- The surface a visitor stands on when climbing onto a motion seat. It does not move.
- It lies on two level steel rails, 20 mm wide and 200 mm long fore and aft. Datum: the point midway between them, on their top faces, 223 mm above the floor.
- The rails' centrelines are 130 mm to the left and right of the datum.
- Each rail takes two M6 bolts, 70 mm in front of and behind the datum.
- The top may be at most 260 mm above the floor.
- Load: 1,000 N from one foot, anywhere between the rails.
- Shoes may be wet. Visitors may brush against it with bare shins.
- One a year.

The tread spans 260 mm between rails. A foot in the middle gives 1,000 N × 260 / 4 = 65 N m. Across a 220 mm width, 12 mm plywood then sees 12 MPa, or about 25 MPa if only half the width works. Birch plywood carries that if its face grain runs from rail to rail: it then breaks at about 40 MPa. Softwood plywood may break at 25 MPa or less, so it won't do. Birch plywood also weighs little and takes a non-slip paint for wet shoes. The model names birch and the direction of its grain.

The board is 220 × 360 mm. It overhangs the rails' ends by 10 mm and their centrelines by 50 mm, so a foot near the side still stands close to a rail. Corners of 25 mm radius spare shins. Square edges would still scrape them, above and below, all round the board. Both edges are therefore rounded to 3 mm radius with a router and sanded free of splinters before the board is painted.

It is cut by laser to a flat outline, and four 6.6 mm holes are drilled. The top comes to 235 mm above the floor.

The model, in OpenSCAD:

```openscad
// Step tread.

$fn = 96;

PLY = 12;  // birch, its face grain along y, from rail to rail
TREAD = [220, 360];
TREAD_R = 25;
TREAD_EDGE_R = 3;  // above and below, for bare shins
STEP_Y = 130;
STEP_BOLT_X = 70;
CLEAR_6 = 6.6;  // clearance hole, ISO 273
eps = 0.01;

function corners_of(pitch) =
    [for (a = [-1, 1], b = [-1, 1]) [a * pitch[0] / 2, b * pitch[1] / 2]];

STEP_HOLES = corners_of([2 * STEP_BOLT_X, 2 * STEP_Y]);

// A disc with its rims rounded above and below
module rounded_disc(r, h, edge_r) {
    rotate_extrude()
        hull() {
            square([r - edge_r, h]);
            for (y = [edge_r, h - edge_r])
                translate([r - edge_r, y])
                    circle(edge_r);
        }
}

module tread() {
    difference() {
        hull()
            for (p = corners_of([TREAD[0] - 2 * TREAD_R, TREAD[1] - 2 * TREAD_R]))
                translate(p)
                    rounded_disc(TREAD_R, PLY, TREAD_EDGE_R);
        for (p = STEP_HOLES)
            translate([p[0], p[1], -eps])
                cylinder(d = CLEAR_6, h = PLY + 2 * eps);
    }
}

tread();
```
